We need the upright that guides the lift in a microplate robot's tower, 400 a year. In mm: x along the arm from the tower's axis, y sideways, z above the turntable.

- Turntable: M4 screws from below at (60, 36), (0, 36), (-64, 25), (-64, -10).
- Guide rail, 15 x 350: back on y=33.5, centred on x=35, starting at z=10; nine M3 screws, 40 apart from z=25.
- Top plate against y=32 and x=-60: M4 screws at x=-40/-9, z=311.
- On x=-60, M3: home sensor at y=25, z=282.5/301.5; chain plate at y=-8, z=188/200.
- Front cover, M3 into x=72 at y=36, z=39/189/339. Rear cover, M3 through x=-68 at y=12, z=109/274.
- Cable clips, M3 at x=-64, y=-20, z=44/214/274.

A snagged arm, lifted at x=-33, is held with 78 N at x=274; a hand pushes the top sideways with 20 N. The gripper should stay within 1 mm. The cover is 170 inside.

An extruded angle of aluminium 6061-T6, 140 x 60 x 8 mm, makes the upright. It is sawn to 375 mm, 15 mm past the rail's end, and anodised black.

The 140 mm leg lies parallel to the plane of the arm's load. 78 N x (274 + 33) mm on 8 x 140² / 6 mm³ is only about 0.9 MPa. Sideways, that leg alone would bend 20 x 375³ / (3 x 69,000 x 5,970) = 0.85 mm under a hand, nearly the whole 1 mm. The 60 mm leg stops this, and carries sensor, chain plate and rear cover.

The long leg runs from x = -68 to 72, so its edge meets the front cover and takes three of its screws directly.

The rail lies in a seat 1.5 mm deep and 16 mm wide, and is pushed against one edge. Foot and seat are milled in one set-up, so the lift stands square to the turntable.

The model, in FreeCAD:

```python
"""Mast. The origin is the foot of the angle's heel; x runs along the 60 mm leg (the brief's -y), y along the 140 mm leg (the brief's x).

The holes are first placed in the brief's x and y, but with z from the bench: the turntable's top is at MAST_Z = 126.
"""

import FreeCAD as App
import Part
from FreeCAD import Vector

FOOT_H = 3
CHASSIS_T = 6
SHEET = 1.5
FLOOR_SEAT_Z = FOOT_H + 4
FLOOR_SPACER = 6
FLOOR_Z = FLOOR_SEAT_Z + FLOOR_SPACER
CHASSIS_Z = FLOOR_Z + CHASSIS_T
PIVOT_H = 65
SHOULDER_H = 2
FLANGE_H = 7.5
PIVOT_Z = CHASSIS_Z + PIVOT_H
FLAG_Z = PIVOT_Z + SHOULDER_H + FLANGE_H
PULLEY_H = 19
SENSOR_PITCH = 19
TABLE_T = 12
TABLE_Z = FLAG_Z + SHEET + PULLEY_H
MAST_Z = TABLE_Z + TABLE_T
MAST, MAST_H, MAST_X, MAST_Y, SEAT_W, SEAT = (140, 60, 8), 375, -68, 40, 16, 1.5  # an extruded angle
WEB_X = MAST_X + MAST[2]
MAST_FEET = [(60, MAST_Y - 4), (0, MAST_Y - 4), (MAST_X + 4, 25), (MAST_X + 4, -10)]
SHELL_Y = 36
SHELL_ZS = (165, 315, 465)
REAR_Y = 12
REAR_ZS = (235, 400)
STROKE = 262
RAIL_X = 35
RAIL_PITCH = 40
RAIL_Z = MAST_Z + 10
RAIL_W = 15
RAIL_ZS = [RAIL_Z + 15 + RAIL_PITCH * k for k in range(9)]
ARM_Z = MAST_Z + 9
TAIL_Z = 15
TAIL_H = 16
TOP_BUMPER = 4
TOP_T = 10
TOP_XS = (-40, -9)
TOP_Z = ARM_Z + TAIL_Z + TAIL_H + STROKE + TOP_BUMPER
LIFT_SENSOR = (WEB_X, 25, TOP_Z - 14)
MAST_CLIPS = [(MAST_X + MAST[2] / 2, MAST_Y - MAST[1], z) for z in (170, 340, 400)]
CHAIN_Z = 54
CHAIN_PITCH = 12
CHAIN_PLATE_Y = -8
CHAIN_FIXED_Z = ARM_Z + CHAIN_Z + STROKE / 2
PITCH, CLEAR = {2: 0.4, 2.5: 0.45, 3: 0.5, 4: 0.7, 5: 0.8}, {2: 2.4, 2.5: 2.9, 3: 3.4, 4: 4.5}
X, Y, Z = Vector(1, 0, 0), Vector(0, 1, 0), Vector(0, 0, 1)


def level(points, z):
    return [(x, y, z) for x, y in points]


def drill(points, out, d, depth):
    return [Part.makeCylinder(d / 2, depth, Vector(p), out * -1) for p in points]


def tap(points, out, d, depth):
    """Blind threads, with the core hole two pitches deeper."""
    return drill(points, out, d, depth) + drill(points, out, d - PITCH[d], depth + 2 * PITCH[d])


def block(xs, ys, zs):
    return Part.makeBox(xs[1] - xs[0], ys[1] - ys[0], zs[1] - zs[0], Vector(xs[0], ys[0], zs[0]))


def either_side(size):
    return (-size / 2, size / 2)


MAST_CHAIN_HOLES = [Vector(WEB_X, CHAIN_PLATE_Y, CHAIN_FIXED_Z + z) for z in either_side(CHAIN_PITCH)]
LIFT_SENSOR_HOLES = [Vector(LIFT_SENSOR) + Z * z for z in either_side(SENSOR_PITCH)]
REAR_HOLES = [(WEB_X, REAR_Y, z) for z in REAR_ZS]
TOP_HOLES = [(x, MAST_Y, TOP_Z + TOP_T / 2) for x in TOP_XS]
MAST_PLACE = App.Placement(Vector(MAST_X, MAST_Y, MAST_Z), App.Rotation(Z, -90))
SEAT_EDGE = RAIL_X - MAST_X - RAIL_W / 2

long, short, wall = MAST
mast = block((0, wall), (0, long), (0, MAST_H))
mast = mast.fuse(block((0, short), (0, wall), (0, MAST_H))).removeSplitter()
mast = mast.cut(block((wall - SEAT, wall), (SEAT_EDGE, SEAT_EDGE + SEAT_W), (0, MAST_H)))

holes = drill([(RAIL_X, MAST_Y, z) for z in RAIL_ZS], Y, 3, wall)
holes += drill(TOP_HOLES, Y, CLEAR[4], wall)
holes += drill(REAR_HOLES, X, CLEAR[3], wall)
holes += drill(LIFT_SENSOR_HOLES + MAST_CHAIN_HOLES, X, 3, wall)
holes += tap(level(MAST_FEET, MAST_Z), -Z, 4, 10)
holes += tap(MAST_CLIPS, -Y, 3, 6)
holes += tap([(MAST_X + long, SHELL_Y, z) for z in SHELL_ZS], X, 3, 9)

to_mast = MAST_PLACE.inverse().toMatrix()
mast = mast.cut([hole.transformed(to_mast) for hole in holes])

result = mast
Part.show(result)
```
